Please design the middle piece of a straight union for two 12.70 × 1.57 mm PFA tubes. It carries the liquid and gives each tube end a seat to seal on.

At each end a nut clamps a flared tube. The flare slides over a 13.3 mm diameter and is 6.5 to 10 mm deep. Measured from the nut's mouth:
- Thread 3/4-20 UNEF, 10 mm long, with the mouth chamfered to 19.85 mm; the mouth's face is 24.1 mm outside.
- Clamping edge at 17.2 mm, 13.1 mm in diameter, rounded to 0.5 mm.

An empty nut must stop on your part before its edge touches the seat. With both nuts home, their mouths may be at most 18 mm apart.

Loads: 320 N of clamping force per end, 600 N if friction is low; 15 bar in proof; 1.24 N m held by a 19 mm open spanner. Liquids are ultrapure water, strong acids, peroxide and ammonia, up to 175 °C. Keep 85% of the tube's flow area. We need 50,000 a year.

The acids and 175 °C call for PFA, and 50,000 a year for injection moulding. The mould opens along the axis, so each nose forms without a seam; side slides form the hexagon, flanges and threads.

Each nose is 13.3 mm outside with a 9.7 mm bore at the tip. That gives 65 mm², or 9 MPa at 600 N. The tip is rounded to 1.2 mm, so the thrust runs mainly down the wall instead of closing the bore. The nose is 10.3 mm long, which keeps a 10 mm flare clear of the shoulder.

Neck and thread take 7.2 mm, so the tip stands 17.5 mm from the flange. The rounded tip still clears an empty nut's edge by 0.4 mm. The 22.9 mm flange gives the nut's mouth a stop ring 1.5 mm wide.

The bore narrows to 9.5 mm in the middle, where two core pins meet; that is 99% of the tube's area. The hexagon is 18.6 mm across flats, slightly loose in the spanner, to limit its solid wall to 4.55 mm there.

CAD program (CadQuery, mm):

```python
"""Body, measured along Z from its middle; an empty nut's mouth stops at SEAT."""

from math import cos, radians, tan
import cadquery as cq

DRAFT = 0.5  # on the noses
SLOPE = tan(radians(DRAFT))
THREAD_D = 19.05
ROOT_D = 17.5
THREAD_CHAMFER = (THREAD_D - ROOT_D) / 2 * tan(radians(30))  # along the axis, at the angle of the flanks
BODY_AF = 18.6
BODY_HEX_L = 8.6
HEX_BLEND = 0.4
FLANGE_D = 22.9
FLANGE_T = 1.6
NECK_L = 0.5  # thread relief
NECK_R = 0.25
STUB_L = 7.2  # neck and thread
NOSE_D = 13.3  # 1/2 in flare nose, for PFA tube 12.7 x 1.57
NOSE_L = 10.3  # seats a flare 6.5 to 10 deep with its cut end clear of the shoulder
NOSE_ROOT_R = 0.3
TIP_R = 1.2  # convex sealing face, blunt so that the nut's thrust runs down the nose's wall
BORE_D = 9.5  # in the middle, where the two core pins meet
TIP_BORE = 9.7  # meets the tube's bore of 9.56
SEAT = BODY_HEX_L / 2 + FLANGE_T
STUB_END = SEAT + STUB_L
TIP = STUB_END + NOSE_L

nose_tip = (NOSE_D / 2 - TIP_R * SLOPE, TIP)
nose_root = (nose_tip[0] + NOSE_L * SLOPE, STUB_END)

# Half of the spanner hexagon, blended into the flange that stops the nut
body = (
    cq.Workplane("XY")
    .polygon(6, BODY_AF / cos(radians(30)))
    .extrude(BODY_HEX_L / 2)
    .faces(">Z")
    .workplane()
    .circle(FLANGE_D / 2)
    .extrude(FLANGE_T)
    .edges("%LINE")
    .filter(lambda e: abs(e.Center().z - BODY_HEX_L / 2) < 0.05)
    .fillet(HEX_BLEND)
)

# Neck, thread and nose
end = (
    cq.Sketch()
    .polygon([
        (0, TIP), (0, SEAT), (ROOT_D / 2, SEAT), (ROOT_D / 2, SEAT + NECK_L),
        (THREAD_D / 2, SEAT + NECK_L + THREAD_CHAMFER), (THREAD_D / 2, STUB_END - THREAD_CHAMFER),
        (ROOT_D / 2, STUB_END), nose_root, nose_tip, (0, TIP),
    ])
    .vertices(cq.selectors.NearestToPointSelector((*nose_tip, 0)))
    .fillet(TIP_R)
    .reset()
    .vertices(cq.selectors.NearestToPointSelector((*nose_root, 0)))
    .fillet(NOSE_ROOT_R)
    .reset()
)
stub = cq.Workplane("XZ").placeSketch(end).revolve(360, (0, 0, 0), (0, 1, 0))
body = (
    body.union(stub)
    .edges("%CIRCLE")
    .filter(lambda e: abs(e.radius() - ROOT_D / 2) < 0.01 and e.Center().z < SEAT + NECK_L + 0.05)
    .fillet(NECK_R)
)

# Bore
bore = (
    cq.Workplane("XZ")
    .polyline([(0, 0), (BORE_D / 2, 0), (TIP_BORE / 2, TIP), (0, TIP)])
    .close()
    .revolve(360, (0, 0, 0), (0, 1, 0))
)
result = body.cut(bore).mirror("XY", union=True)
```
